A wafer probe station's left rear upright holds one end of the microscope's bridge and guides the needle platen, which rises 15 mm. From the base's underside (heights), rear edge (depths) and left edge: the 20 mm base has a recess 10 deep, 210 long, and M6 threads at height 10, depths 20, 105, 190; the bridge lies at height 371 over depths 0 to 130, with M6 screws at 17, 65, 113 and a 4 mm dowel at 89, all 10 in; a ball slide, 16 x 75, M4 threads at ±26.5, lowered in with the platen, sits at depth 188, height 260.5, on a shim 18.5 in; a second slide's pad lies 20 in, on M5 screws at depths 31 and 85, height 70, and pushes lengthways with 300 N. The knob's housing, 44 wide about depth 59, its sides flaring out in 5.5 mm radii to a shoulder 2 outside the left edge, passes through at heights 245 to 305, rising too; 60 a year, clean and dry.

One plate, 20 mm thick, can hold the bridge and both slides and still leave a way through for the knob's housing. It is milled from 6061 flat bar, since 60 a year don't repay a casting pattern.

The foot is cut back to a tongue 10 mm thick and 20 mm high. The tongue fills the base's recess and the shoulder behind it stands on the base, so the weight doesn't hang on the three M6 screws.

The upper slide's slot is open at the top, because slide and platen come in from above. It is 16.6 mm wide for a bed of 16 mm, so the bed can find its own line, and it runs 6 mm below the bed, past its rounded corners. The bed's screws enter from outside, through counterbores.

The window of 52 x 92 mm leaves the housing 2 mm below and, for most of the plate's thickness, 4 mm at each side. The housing flares toward its shoulder: at the plate's outer face 2.7 mm is left at each side, and 1.8 mm at the window's rounded lower corners. A window 48 mm wide would leave only 0.7 mm and 0.4 mm there. The M4 screws that hold slide and housing have 0.25 mm of play each, 0.5 mm together, which could use up the 0.4 mm and let the housing rub. The pad's M5 threads are blind, 14 mm deep. The top edge slopes down toward the front.

The model, in OpenSCAD:

```openscad
// Left rear upright. x runs in from the left edge, y to the rear from the plate's middle (depth 105), z up from the base's underside.
// Constants in _Y, _FRONT and _REAR count from 325 ahead of the base's rear edge, those in _Z from the bench, FOOT_H under the base.

$fn = 96;
eps = 0.01;

// metric screws: [size, value]
PITCH = [[5, 0.8], [6, 1]];
CLEARANCE = [[4, 4.5], [6, 6.6]];
HEAD_BORE = [[4, 8], [6, 11]];
HEAD_SINK = 0.4;  // a cap head lies this far under the face
GRIP = 0.02;
DOWEL = [4, 12];
DOWEL_PROUD = 5;  // how far a dowel stands out
DOWEL_SEAT = [DOWEL[0] - GRIP, DOWEL[1] - DOWEL_PROUD + 1];
FOOT_H = 50;
FRAME_THREAD = 14;
BASE_REAR = 325;
BASE_T = 20;
UPRIGHT_T = 20;
UPRIGHT_LAP = 10;
REAR_UPRIGHT_W = 210;
REAR_UPRIGHT_H = 371;
REAR_UPRIGHT_SHOULDER = 309;
REAR_UPRIGHT_Y = BASE_REAR - REAR_UPRIGHT_W / 2;
REAR_LAP_SCREWS = [-85, 0, 85];
BRIDGE_FRONT = 195;
BRIDGE_SCREWS_Y = [212, 260, 308];
BRIDGE_DOWEL_Y = 236;
REAR_BEAM_Y = 295;
REAR_BEAM_T = 20;
GUIDE_L = 75;
GUIDE_RACE_W = 8;
GUIDE_BED_HOLES = 26.5;
// the upper slide's bed lies 1 deep in its slot, on a shim chosen to fill the gap, with 0.3 to spare at each side
GUIDE_SEAT = 1;
GUIDE_SHIM_T = 0.5;
GUIDE_FLOAT = 0.3;
GUIDE_Y = 137;
GUIDE_BED_Z = 310.5;
LEG_FOOT_W = 36;
LEG_REAR = REAR_BEAM_Y - REAR_BEAM_T / 2;
LEG_GUIDE_Y = LEG_REAR - LEG_FOOT_W / 2;
LEG_BED_Z = 120;
GUIDE_PAD_SCREWS = 27;
LIFT_Y = 266;
WINDOW_HALF = 26;  // clears the knob's housing where its sides flare toward the shoulder
WINDOW_Z = [293, 385];

function pm(half, about = 0) = [about - half, about + half];

// Extrudes a (y, z) outline along x.
module prism_x(xs)
    translate([xs[0], 0, 0])
        rotate([90, 0, 90])
            linear_extrude(xs[1] - xs[0])
                children();

module oblong(us, vs, r)
    translate([us[0], vs[0]])
        offset(r) offset(delta = -r)
            square([us[1] - us[0], vs[1] - vs[0]]);

// Holes go down from a mouth at the origin.
module drill(d, depth)
    translate([0, 0, -depth])
        cylinder(d = d, h = depth + eps);

// Blind threads: the core hole runs three pitches further.
module tap(m, depth) {
    pitch = lookup(m, PITCH);
    drill(m - pitch, depth + 3 * pitch);
    drill(m, depth);
}

// A through hole for a cap screw.
module counterbore(m, depth) {
    drill(lookup(m, CLEARANCE), depth + eps);
    drill(lookup(m, HEAD_BORE), m + HEAD_SINK);
}

module upright_lap(width, screws_y) {
    translate([UPRIGHT_LAP, -width / 2 - eps, -eps])
        cube([UPRIGHT_T - UPRIGHT_LAP + eps, width + 2 * eps, BASE_T + eps]);
    for (y = screws_y)
        translate([0, y, BASE_T / 2])
            rotate([0, -90, 0])
                counterbore(6, UPRIGHT_LAP);
}

// The slot and the screw holes for a slide's bed; the slot is open at the top, where the platen goes in.
module guide_seat(y, top) {
    span = [GUIDE_BED_Z - GUIDE_L / 2 - FOOT_H - 6, top + 10];
    prism_x([UPRIGHT_T - GUIDE_SEAT - GUIDE_SHIM_T, UPRIGHT_T + eps])
        oblong(pm(GUIDE_RACE_W + GUIDE_FLOAT, y), span, 5.5);
    for (z = pm(GUIDE_BED_HOLES, GUIDE_BED_Z - FOOT_H))
        translate([0, y, z])
            rotate([0, -90, 0])
                counterbore(4, UPRIGHT_T);
}

module rear_upright() {
    half = REAR_UPRIGHT_W / 2;
    top = REAR_UPRIGHT_H;
    difference() {
        prism_x([0, UPRIGHT_T])
            polygon([
                [-half, 0], [half, 0], [half, top],
                [BRIDGE_FRONT - REAR_UPRIGHT_Y, top],
                [-half, REAR_UPRIGHT_SHOULDER]
            ]);
        upright_lap(REAR_UPRIGHT_W, REAR_LAP_SCREWS);
        guide_seat(GUIDE_Y - REAR_UPRIGHT_Y, top);
        for (y = pm(GUIDE_PAD_SCREWS, LEG_GUIDE_Y - REAR_UPRIGHT_Y))
            translate([UPRIGHT_T, y, LEG_BED_Z - FOOT_H])
                rotate([0, 90, 0])
                    tap(5, FRAME_THREAD);
        for (y = BRIDGE_SCREWS_Y)
            translate([UPRIGHT_T / 2, y - REAR_UPRIGHT_Y, top])
                tap(6, FRAME_THREAD);
        translate([UPRIGHT_T / 2, BRIDGE_DOWEL_Y - REAR_UPRIGHT_Y, top])
            drill(DOWEL_SEAT[0], DOWEL_SEAT[1]);
    }
}

difference() {
    rear_upright();
    prism_x([-eps, UPRIGHT_T + eps])
        oblong(pm(WINDOW_HALF, LIFT_Y - REAR_UPRIGHT_Y), [for (z = WINDOW_Z) z - FOOT_H], 3.5);
}
```
